Needed: 1,500 a year of a part that keeps a worm at its distance from a ball bearing on a sander's upright shaft, and gives an oil seal a surface to run on. Heights are from the worm's upper face.

- The shaft is 16.98 mm across and turns at 1,720 rpm.
- The inner ring of a 6204 bearing, 20 mm bore and about 29 across, begins at 61 mm.
- The worm's thrust, about 180 N, passes through the part. So does the clamp of an M16 x 1.5 nut under the worm, which holds worm, part and inner ring against a shoulder of the shaft.
- A 25 x 40 x 7 lip seal stands at 51 to 58 mm. It is pushed on from the worm's end, before the worm is fitted.
- Beside the lower end, a worm wheel's rim comes within 18 mm of the shaft's axis.
- Below the seal there is oil mist; the bearing above must stay clear of it.

A 25 mm seal can't run on a 17 mm shaft, so the sleeve that spaces the worm also makes up the diameter. It is a plain tube of C45, 61 mm long and 24.95 mm outside, turned from bar and faced at both ends.

The seal needs a land that runs true. The bore is reamed to 17.03 mm, which leaves 0.05 mm of play on the shaft, so the land can sit at most 0.025 mm off centre.

The lip rubs at π × 0.02495 × 1,720 / 60 = 2.2 m/s. I harden the surface from 49 to 59 mm, which covers the seal with a little to spare, and grind it.

The seal arrives from below and would catch on a square edge. The foot therefore starts at 22.95 mm and widens over 3 mm. What is left of its end face, 186 mm², carries the 180 N at about 1 MPa. The nut's clamp weighs far more: 20 kN, from about 64 N·m on an M16 nut, adds 108 MPa. It presses hardest at the top, where the inner ring's 1 mm corner leaves contact only from 22 to 24.95 mm. On those 109 mm² it makes 184 MPa, about 60% of the 305 MPa that normalised C45 yields at.

CAD program (FreeCAD, mm):

```python
"""Worm spacer. Its reamed bore centres it on the shaft. The lip seal goes on over its coned foot, and runs on its hardened top."""

import FreeCAD as App
import Part
from FreeCAD import Vector

WORM_L = 30
SPACER_BORE = 17.03
SPACER_LEAD_IN = 3
WHEEL_Z = 682
QUILL_Z = 756
CARRIER_SPIGOT_H = 2
LOWER_BEARING_Z = QUILL_Z + CARRIER_SPIGOT_H
LAND_D = 24.95

WORM_Z = WHEEL_Z - WORM_L / 2
SPACER_L = LOWER_BEARING_Z - WORM_Z - WORM_L

foot = Part.makeCone(LAND_D / 2 - 1, LAND_D / 2, SPACER_LEAD_IN)
land = Part.makeCylinder(LAND_D / 2, SPACER_L - SPACER_LEAD_IN, Vector(0, 0, SPACER_LEAD_IN))
bore = Part.makeCylinder(SPACER_BORE / 2, SPACER_L)
bore_chamfer = Part.makeCone(SPACER_BORE / 2, (SPACER_BORE + 1) / 2, 0.5, Vector(0, 0, SPACER_L - 0.5))

spacer = foot.fuse(land).cut(bore).cut(bore_chamfer).removeSplitter()

result = spacer
Part.show(result)
```
